A cable sleeve climbs past the side of a robot's elbow. It needs a firm hold well away from the joint, so that the loop below it bends gently.

Requirements:
- Datum: the centre of a milled pad on the elbow's side, x forward, y up. The pad is 40 × 72 mm.
- Two M8 threads, 15 deep, at (0, ±21).
- The sleeve is 42 mm thick and runs upright. Its middle passes the hold at (-87, 90), lying against the part's outer side.
- Cable ties hold it. It must not pivot at the hold.
- The loop pulls with up to 100 N in any direction, reversing with each movement.
- Cables must not meet sharp corners.
- Painted surroundings, dusty air. 300 a year.

Pad and sleeve lie in parallel planes, so a flat plate joins them and needs no bend. I cut it by laser from 5 mm S355.

The worst pull is square to the plate. 100 N at 125 mm from the screws gives 12.5 N m. Even a strip only 70 mm wide has a section modulus of 70 × 5² / 6 = 292 mm³, so the stress is about 43 MPa. That is low enough for a load that reverses all day.

Two ties, 28 mm apart along the sleeve, stop it pivoting. Each has a pair of 12 × 4 slots, 42 mm apart, one on each side of the sleeve.

From the pad the outline widens up and back to the ties. It also runs back to x = -146 below them. All corners have an 8 mm radius. The plate is tumbled before painting, so the edges are safe for the sleeve.

Two 9 mm holes take the M8 screws.

The part in build123d (millimetres):

```python
"""Elbow bracket."""

from math import dist
from build123d import *

UP = Rot(0, 0, 0)
CLEARANCE = {3: 3.4, 4: 4.5, 5: 5.5, 6: 6.6, 8: 9, 10: 11, 12: 13.5, 16: 17.5, 20: 22}
STAY_SHEET = 5
TIE_SLOT, TIE_SPAN = (12, 4), 42
TIE_PAIR = [Pos(x, 0, 0) for x in (-14, 14)]  # two ties hold each end of a loop straight, so that it cannot hinge on one
SIDE_HOLES = [Pos(0, y, 0) for y in (-21, 21)]


def tie_slots(place, ties=(UP,)):
    return [place * tie * Pos(0, y, 0) for tie in ties for y in (-TIE_SPAN / 2, TIE_SPAN / 2)]


ELBOW_BRACKET = [(18, -34), (18, 34), (-50, 116), (-122, 116), (-146, 18), (-85, -34)]
ELBOW_TIE = Pos(-87, 90, 0) * Rot(0, 0, 90)  # far from the elbow's joint, and pointing into the middle of its range


def polygon(points, radius=0, rounded=None):
    """A closed outline; `rounded` names the corners that take the radius, all if left out."""
    with BuildSketch() as sketch:
        with BuildLine():
            Polyline(*points, close=True)
        make_face()
        if radius:
            fillet([v for v in sketch.vertices() if any(dist((v.X, v.Y), p) < 0.001 for p in rounded or points)], radius)
    return sketch.sketch


def disc(d):
    with BuildSketch() as sketch:
        Circle(d / 2)
    return sketch.sketch


def slot(long, wide):
    with BuildSketch() as sketch:
        SlotOverall(long, wide)
    return sketch.sketch


def prism(place, sketch, long, mode=Mode.ADD):
    extrude(place * sketch, abs(long), dir=Plane(place).z_dir * (1 if long > 0 else -1), mode=mode)


def flat(outline, *cut_outs):
    """A flat outline less its cut-outs, each a sketch with its places."""
    with BuildSketch() as sketch:
        add(outline)
        for shape, places in cut_outs:
            with Locations(*places):
                add(shape, mode=Mode.SUBTRACT)
    return sketch.sketch


sketch = flat(polygon(ELBOW_BRACKET, 8), (disc(CLEARANCE[8]), SIDE_HOLES), (slot(*TIE_SLOT), tie_slots(ELBOW_TIE, TIE_PAIR)))
thick = STAY_SHEET

with BuildPart() as part:
    prism(UP, sketch, thick)

result = part.part
```
